A small toy robot rolls on a driven pair of wheels in front and two free wheels under its heels; this is one of the free wheels. It turns on a fixed steel pin 2 mm across, whose centre is 8.5 mm above the floor. It stands between two cheeks 5.4 mm apart, in a window in the sole 17.8 mm long. In play it carries about 1 N and turns at some 150 rpm on hard floors with household dust. When a child leans on the robot's head the load rises to 20 N, standing still. We need 200,000 a year.

The pin's height fixes the diameter at 17 mm, which leaves 0.4 mm at each end of the window. I mould the wheel in acetal, which runs on a steel pin without a bush. The bore is 2.2 mm, loose enough to turn freely with some dust in it. The hub is 4.9 mm long and stands proud of the 4 mm rim, so only the small hub faces can rub on the cheeks, with 0.25 mm of play at each side. At 20 N the bore sees 20/(2 x 4.9) = 2 MPa, which is little for acetal. Between hub and rim a 1.2 mm web lies in the middle, so the mould parts through it and both sides draw freely. The rim's edges have 0.5 mm chamfers, which leave a 3 mm tread.

The part in build123d (millimetres):

```python
"""Idler."""

from build123d import *

WHEEL_W = 4
RUN_D = 2.2
IDLER_D = 17
IDLER_W = 4


def spun(points, axis=Axis.Z, curve=(), back=False):
    """A body of revolution about X or Z from (place along the axis, radius) corners, closed by a curve if one is given."""
    with BuildPart() as part:
        with BuildSketch(Plane.XY if axis == Axis.X else Plane.ZY):
            with BuildLine():
                Polyline(points, close=not curve)
                if curve:
                    Spline(points[-1], *curve, points[0])
            make_face()
        revolve(axis=axis)
    return part.part.mirror(Plane.XZ) if back else part.part


def wheel_body(d, bore, hub):
    """A rim, a web in the middle and a hub, about z."""
    w, r = WHEEL_W / 2, d / 2
    return spun([(-hub / 2, bore / 2), (-hub / 2, 2.2), (-0.6, 2.3), (-0.6, r - 1.4), (-w, r - 1.3), (-w, r),
                 (w, r), (w, r - 1.3), (0.6, r - 1.4), (0.6, 2.3), (hub / 2, 2.2), (hub / 2, bore / 2)])


with BuildPart() as part:
    add(wheel_body(IDLER_D, RUN_D, IDLER_W + 0.9))
    chamfer([edge for edge in part.edges().filter_by(GeomType.CIRCLE) if edge.radius > IDLER_D / 2 - 0.1], 0.5)

result = part.part
```
